Four spines stand in a row along the back of a toy dinosaur, on its battery cover.

1. The cover is 1.6 mm thick and curved, with four vertical holes of 7.45 mm on its middle line. From the first hole they lie 0, 10.6, 23.8 and 39 mm toward the tail, and the surface there is about 0, 4.5, 8.7 and 11.9 mm lower.
2. The spines stand 5 to 7 mm out of the surface and lean slightly to the tail.
3. Battery cells lie below. Along the middle line nothing may reach more than 4 mm under the cover's outer surface.
4. A child will pull at the spines, and none may come out through the cover.
5. A finger pressed on a tip must not be pricked.
6. We need 100,000 sets of four a year, fitted by hand in one movement.

Four loose spines would mean four handlings and four small parts to lose, so all four stand on one strip. It goes in from inside the cover and is glued. Between the holes the strip, 3 mm wide, lies behind the wall, so a pull on one of the two middle spines draws it against the cover and not out of it. The first and the last spine need more: the strip ends under their middle, so with the strip alone the wall holds them on one side only. Without the glue, a pull of 10 N, 3.7 mm from the hole's edge, then bends the strip there with 37 N mm, or 26 MPa, which is more than soft PVC bears, and the foot tips out through its hole. So each of these two feet has a collar under the wall, 9 mm across and 1 mm thick, that follows the inside of the cover and reaches 0.8 mm behind it all round. Even if half of a collar bears the whole 10 N on its rim, 0.9 mm from the foot, that bends its root, 11.3 mm long, with 9 N mm, or 5 MPa, which soft PVC bears. But 10 N is a light pull, and toys are tested with 90 N on a part of this size. Without the glue that is 43 MPa on half a collar, which soft PVC does not bear. The glue must then keep the collar from folding into the hole, so that the pull only shears its whole root, 22.6 mm round and 1 mm thick, with 4 MPa, which soft PVC bears. So the glue must go all round both collars, and all four spines of some glued covers must be pulled with 90 N before the toy is sold.

PVC is moulded easily and can be had soft enough for a point to bend. Each tip ends blunt: 1.5 mm across at half a millimetre below the end.

The feet are 7.2 mm across and leave 0.25 mm in the holes. The strip is 1.7 mm thick and starts 2 mm under the surface, measured straight down. The sloping wall takes up more than 1.6 mm of that, so the room for glue is about 0.4 mm between the last two holes, 0.3 mm between the middle two and only about 0.1 mm between the first two, with almost none at the strip's edges. The collars leave 0.15 mm under the wall. The glue must be a thin one. The part's lowest point is 3.75 mm under the surface, inside the 4 mm allowed. A solid foot of that width would sink as it cools, so each spine has a conical hollow from below, about 4 mm wide at its mouth.

CAD program (FreeCAD, mm):

```python
"""Door spikes.

x is the toy's left, y runs toward the tail, z is up. The origin is on the floor under the toy's hips:
6 mm nearer the tail than the first hole, and 83.4 mm below the cover's surface at that hole.
"""

import math
import FreeCAD as App
import Part
from FreeCAD import Vector

TRUNK = (
    (-13.5, 91, -45, 91, 16, 0.5, 2, 2),
    (-12.5, 86.5, -47.5, 76, 18, 0.54, 2, 2),
    (-8.5, 84.5, -46, 59, 20.5, 0.6, 2, 2),
    (-5, 83, -40.5, 43, 22.5, 0.58, 2, 2),
    (-0.5, 80.5, -29, 31.5, 23, 0.52, 2, 2),
    (6, 78.5, -11, 25.5, 23.5, 0.48, 2, 2),
    (14, 75.5, 7.5, 25.5, 23.5, 0.48, 2, 2),
    (25.5, 73, 27, 30, 22.5, 0.5, 2, 2),
    (40.5, 70, 44, 36, 19, 0.5, 2, 2),
    (57, 67.5, 61, 45.5, 13, 0.5, 2, 2),
    (75, 69.5, 78, 56, 8, 0.5, 2, 2),
    (91, 74.5, 93.5, 66, 4.5, 0.5, 2, 2),
    (107, 80.4, 107, 76.4, 2, 0.5, 2, 2))
TRUNK_WALL = 1.6
DOOR_SPIKES = ((-6, 7.2, 6), (4.6, 7.2, 6.4), (17.8, 7.2, 6), (33, 7.2, 5.6))  # y, base, height
SPIKE_LEAN, STRIP_W, STRIP_T = 0.8, 3, (1.7, 1.25)  # the strip's thickness under a large and a small spike
COLLAR_D, COLLAR_T, COLLAR_GAP = 9, 1, 0.15  # round the feet of the first and last spikes; the gap is for glue
DOWN = Vector(0, 0, -1)
LEFT = Vector(1, 0, 0)


def tan(degrees):
    return math.tan(math.radians(degrees))


def polar(radius, degrees):
    return radius * math.cos(math.radians(degrees)), radius * math.sin(math.radians(degrees))


def blend(ribs, u):
    """The rib at u, on a cubic B-spline that the given ribs steer."""
    def beyond(end, inner):
        return [2 * a - b for a, b in zip(end, inner)]
    row = [beyond(ribs[0], ribs[1]), *ribs, beyond(ribs[-1], ribs[-2])]
    k = min(max(math.floor(u), 0), len(ribs) - 2)
    t = u - k
    weights = ((1 - t) ** 3, 3 * t ** 3 - 6 * t * t + 4, -3 * t ** 3 + 3 * t * t + 3 * t + 1, t ** 3)
    return [sum(w * v for w, v in zip(weights, column)) / 6 for column in zip(*row[k:k + 4])]


def skin_point(ribs, u, turn, inset=0.0):
    """A point of the skin at rib u, turn radians round from the back, moved inward by inset."""
    back_y, back_z, front_y, front_z, half, widest, back_n, front_n = blend(ribs, u)
    c, s = math.cos(turn), math.sin(turn)
    n = back_n if c > 0 else front_n
    full = (abs(c) ** n + abs(s) ** n) ** (-1 / n)
    share = widest - c * full / 2 + (0.5 - widest) * (c * full) ** 2
    point = Vector(half * s * full, back_y + (front_y - back_y) * share, back_z + (front_z - back_z) * share)
    if inset:
        along = skin_point(ribs, u + 0.01, turn) - skin_point(ribs, u - 0.01, turn)
        normal = along.cross(skin_point(ribs, u, turn + 0.01) - skin_point(ribs, u, turn - 0.01)).normalize()
        point = point + normal * math.copysign(inset, normal.dot(skin_point(ribs, u, turn + math.pi) - point))
    return point


def skin(ribs, inset, last):
    """The solid inside a surface that lies inset below the skin, lofted through sections that follow the ribs."""
    count, around, front, sections = 3 * len(ribs), 24, 5, []
    for i in range(count):
        u = last * i / (count - 1)
        points = [skin_point(ribs, u, math.pi * (1 + (2 * k - front) / around), inset) for k in range(around)]
        if i in (0, count - 1):  # the ends are flat
            middle = sum(points, Vector()) / around
            normal = (points[0] - points[around // 2 + front]).cross(LEFT).normalize()
            points = [p - normal * (p - middle).dot(normal) for p in points]
        ways = [(points[k + 1] - points[k - 1]) * (2 / 3) - (points[k + 2] - points[k - 2]) / 12 for k in (0, front)]
        arcs = ((points[:front + 1], ways, 1), (points[front:] + points[:1], ways[::-1], 2))  # the front of the section, and the rest
        edges = []
        for run, ends, pace in arcs:
            curve = Part.BSplineCurve()
            curve.interpolate(Points=run, Parameters=[float(pace * k) for k in range(len(run))],
                              InitialTangent=ends[0] / pace, FinalTangent=ends[1] / pace)
            edges.append(curve.toShape())
        sections.append(Part.Wire(edges))
    return Part.makeLoft(sections, True, False, False, 8)


def crest(y):
    """Height of the back's crest at y."""
    low, high = 1, len(TRUNK) - 1
    for _ in range(30):
        u = (low + high) / 2
        low, high = (u, high) if blend(TRUNK, u)[0] < y else (low, u)
    return blend(TRUNK, u)[1]


def ellipse(at, x_radius, y_radius, slope=0):
    """An ellipse round at, longest along y, tipped about x by slope."""
    return Part.Wire(Part.Ellipse(at + Vector(0, *polar(y_radius, slope)), at - LEFT * x_radius, at).toShape())


def spike_foot(y, base):
    """The outline of a spike where it leaves the back."""
    slope = math.degrees(math.atan2(crest(y + base / 2) - crest(y - base / 2), base))
    return ellipse(Vector(0, y, crest(y) - 0.2), base / 2, base / 2 / math.cos(math.radians(slope)), slope)


def strip_z(y, base):
    return crest(y) - TRUNK_WALL - (0.65 if base < 5 else 0.4)


def strip_t(base):
    return STRIP_T[1] if base < 5 else STRIP_T[0]


def strip_line(spikes, share):
    """It runs through the strip, at that share of its thickness below its top."""
    curve = Part.BSplineCurve()
    curve.interpolate([Vector(0, y, strip_z(y, base) - share * strip_t(base)) for y, base, _ in spikes])
    return curve


spikes = DOOR_SPIKES

# the strip alone would hold the first and last spikes on one side only
rings = []
for y, base, _ in (spikes[0], spikes[-1]):
    at = Vector(0, y, crest(y) - 8)
    ring = Part.makeCylinder(COLLAR_D / 2, 12, at)
    rings.append(ring.cut(Part.makeCylinder((base - 1) / 2, 12, at)))  # the inner edge lies within the foot, clear of its hollow
outside = skin(TRUNK, TRUNK_WALL + COLLAR_GAP, 10)
inside = skin(TRUNK, TRUNK_WALL + COLLAR_GAP + COLLAR_T, 10)
collars = [ring.common(outside).cut(inside) for ring in rings]

top, bottom = strip_line(spikes, 0), strip_line(spikes, 1)
profile = Part.Face(Part.Wire([
    top.toShape(),
    Part.LineSegment(top.EndPoint, bottom.EndPoint).toShape(),
    bottom.toShape(),
    Part.LineSegment(bottom.StartPoint, top.StartPoint).toShape()]))
strip = profile.extrude(LEFT * (STRIP_W / 2)).fuse(profile.extrude(LEFT * (-STRIP_W / 2)))
for y, base, high in spikes:
    foot, tip, z = spike_foot(y, base), Vector(0, y + SPIKE_LEAN, crest(y) + high), strip_z(y, base)
    strip = strip.fuse(Part.Face(foot).extrude(Vector(0, 0, z - strip_t(base) - 0.05 - (crest(y) - 0.2))))
    shoulder = ellipse(tip - Vector(0, 0, 0.5), 0.75, 0.8)
    strip = strip.fuse(Part.makeLoft([foot, shoulder, ellipse(tip, 0.3, 0.32)], True, True))
    if base > 5:
        at = Vector(0, y + SPIKE_LEAN / 2, crest(y) + high / 3)
        strip = strip.cut(Part.makeCone(0.8, 0.8 + 8 * tan(12), 8, at, DOWN))
for collar in collars:
    strip = strip.fuse(collar)

result = strip.removeSplitter()
Part.show(result)
```
